A cross member is needed for the front bay of an automated vehicle. It holds the control gear and takes the load of a caster bracket in front. Datum: x from the body's front face, y from the centreline, z from the floor.

- Side plates to weld to: inner faces at y = ±215.2.
- Caster bracket: 184 mm wide, bears at x = 16, with M8 bolts at y = ±54, z = 98 and 125. The caster pushes up with as much as 550 N, 170 mm ahead of that face.
- An obstacle sensor looks forward over z = 117 within y = ±40. Its bracket has M4 screws at y = ±20, z = 102.
- Floor readers hang from z = 72, centred at (84, 60) and (78, 150), with M4 screws 42 and 27 mm either side in x. Their leads go up.
- On top: equipment rail, M4 at x = 140, y = 20 and 190; breaker stand, M4 at x = 74.5 and 168.5, y = -133; circuit board, M3 at x = 68 and 176, y = -101 and -11.
- A drive unit sweeps the space behind x = 230.
- 30 a year.

The caster's lever sets the thickness here, not the light control gear. 550 N at 170 mm is 94 N m, which bends the upright front flange at its foot. If only the 184 mm behind the bracket works, 6.35 mm plate sees 76 MPa. That leaves a good margin in S235 for a load that changes at every floor joint.

The piece is a channel, laser-cut and folded twice. The front flange stands to z = 138 and gives the four M8 bolts their face. The rear flange, to z = 106, stiffens the floor. The channel ends at x = 210, clear of the drive unit.

A notch 80 mm wide opens the front flange above z = 117 for the sensor's view.

The floor's underside at z = 72 seats the readers, and a 14 mm hole over each takes its lead. The plate is thick enough to be tapped M4 and M3 directly, so rail, board, stand and readers need no nuts.

The part in build123d (millimetres):

```python
"""Front tray."""

from build123d import *

UP = Rot(0, 0, 0)
FRONT = Rot(0, -90, 0)
BOTH = (-1, 1)
GUARD = 1.52
SKIN = 1.9
LID = 3.04
FRAME = 4.76
HEAVY = 6.35
BEND = {GUARD: 2, SKIN: 2, LID: 3.2, FRAME: 5, HEAVY: 6.5}
CLEAR = {3: 3.4, 4: 4.5, 5: 5.5, 6: 6.6, 8: 9}  # ISO 273 medium
LENGTH = 1300
DECK_X = 104.5
CUTOUT_AT = (17, -133)
RAIL_Y = 220
BAY = RAIL_Y - FRAME  # half of the room between the rails
TRAY_X, TRAY_Z, TRAY_FRONT_Z, TRAY_REAR_Z = (16, 210), 72, 138, 106
NOSE_BOLTS = [(s * 54, z) for s in BOTH for z in (98, 125)]
SIGHT_HALF = 40
SIGHT_Z = 117
DIN_X = 140
DIN_SCREW_YS = (20, 190)
BOARD_AT = (122, -56)
BOARD_HOLES = [(a * 54, b * 45) for a in BOTH for b in BOTH]
BREAKER_AT = (DECK_X + CUTOUT_AT[0], CUTOUT_AT[1])
STAND_SCREW_X = 47
OBSTACLE_SCREWS = [(s * 20, 102) for s in BOTH]
READERS = {"Tag reader": ((84, 60), (70, 80, 32)), "Marker sensor": ((78, 150), (40, 26, 36))}
READER_EAR = 7
READER_SCREWS = [(x + s * (size[0] / 2 + READER_EAR), y) for (x, y), size in READERS.values() for s in BOTH]


def folded(corners, t):
    """Section of a sheet with square bends. The corners trace one face; the metal lies to their right."""
    points = [Vector(*p) for p in corners]
    ways = [(b - a).normalized() for a, b in zip(points, points[1:])]
    rights = [Vector(0, 0), *(Vector(w.Y, -w.X) * t for w in ways), Vector(0, 0)]
    backs = [p + a + b for p, a, b in zip(points, rights, rights[1:])]
    with BuildSketch() as section:
        Polygon(*points, *backs[::-1], align=None)
        for face, back, a, b in zip(points[1:], backs[1:], ways, ways[1:]):
            outside, inside = (face, back) if a.cross(b).Z < 0 else (back, face)
            fillet(section.vertices().sort_by_distance(inside)[0], BEND[t])
            fillet(section.vertices().sort_by_distance(outside)[0], BEND[t] + t)
    return section.sketch


def holes(d, spots, way=UP, depth=LENGTH):
    with Locations(*[Pos(*p) * way for p in spots]):
        Hole(d / 2, depth)


def windows(boxes, r):
    with BuildSketch() as sketch:
        for u, v, width, height in boxes:
            with Locations((u, v)):
                RectangleRounded(width, height, r)
    return sketch.sketch


def sight_gap():
    """Lets the obstacle sensor see through the front of the frame."""
    return windows([(0, TRAY_FRONT_Z, 2 * SIGHT_HALF, 2 * (TRAY_FRONT_Z - SIGHT_Z))], 5)


def channel(front, rear, floor, front_top, rear_top, t=FRAME):
    """Section of a cross member: a floor with both edges folded up."""
    return Plane.XZ * folded([(rear, rear_top), (rear, floor), (front, floor), (front, front_top)], t)


with BuildPart() as part:
    extrude(channel(*TRAY_X, TRAY_Z, TRAY_FRONT_Z, TRAY_REAR_Z, HEAVY), BAY, both=True)
    extrude(Plane.YZ.offset(TRAY_X[0]) * sight_gap(), HEAVY, mode=Mode.SUBTRACT)
    holes(CLEAR[8], [(TRAY_X[0], y, z) for y, z in NOSE_BOLTS], FRONT, 2 * HEAVY)
    holes(4, [(TRAY_X[0], y, z) for y, z in OBSTACLE_SCREWS], FRONT, 2 * HEAVY)
    holes(4, [*READER_SCREWS, *((DIN_X, y) for y in DIN_SCREW_YS), *((BREAKER_AT[0] + s * STAND_SCREW_X, BREAKER_AT[1]) for s in BOTH)])
    holes(3, [(BOARD_AT[0] + x, BOARD_AT[1] + y) for x, y in BOARD_HOLES])
    holes(14, [at for at, _ in READERS.values()])  # for their leads

result = part.part
```
